- Displaces air in one channel of an eight-channel pipette; at least 10 µL in a 39 mm stroke.
- Heights are from the cylinder block's top.
- Seal: O-ring 0.9 x 0.6 in a seat 1.96 wide and 0.7 deep, just below the top. The bore below is 1.2, then 1.3.
- A nozzle ends in the bore at −52.
- A carrier plate, 4 thick with a 1.2 hole, holds the piston from above. A groove over it is 1.1 high, with a soft cord pressing down. The plate's top face moves between 8 and 55.
- A guide on the block holds the piston up to 1.8; its top is at 4.
- The drive pushes all eight with 100 N at most.
- 1200 a year.

The seal wants a 1 mm rod: its cord of 0.6 mm is then squeezed into (1.96 − 1)/2 = 0.48 mm, or 20%. Over 39 mm it sweeps 31 µL, three times the need.

Length has two limits. With the carrier at 55 the piston must still be through the seal, and at 8 it must miss the nozzle. At 59 mm below the head it reaches 3.3 mm past the seat at the top of the stroke, and stays 1 mm off the nozzle at the bottom.

So thin a rod could buckle. Its free length is 49 mm at most, which gives π² × 193,000 × 0.049 / 49² = 39 N. An equal share of the drive's force is 12.5 N.

The head, 1.8 mm wide and 1 mm thick, sits loosely in its groove so that the piston finds its own line. Heading 304 wire forms it without waste; the shank is then ground and polished for the seal. A 0.2 mm chamfer brings the tip to 0.6 mm, which enters the ring without cutting it.

The part in OpenSCAD (millimetres):

```openscad
// Small piston. z = 0 is the underside of its head, which lies on the carrier plate's top face, not the cylinder block's top.

$fn = 96;

PISTON_L = 59;
PISTON_HEAD = 1;
piston = 1;
head = 1.8;

function piston_lead(piston) = piston / 10 + 0.1;

module small_piston() {
    lead = piston_lead(piston);
    rotate_extrude()
        polygon([
            [0, -PISTON_L],
            [piston / 2 - lead, -PISTON_L],
            [piston / 2, -PISTON_L + lead],
            [piston / 2, 0],
            [head / 2, 0],
            [head / 2, PISTON_HEAD],
            [0, PISTON_HEAD]
        ]);
}

small_piston();
```
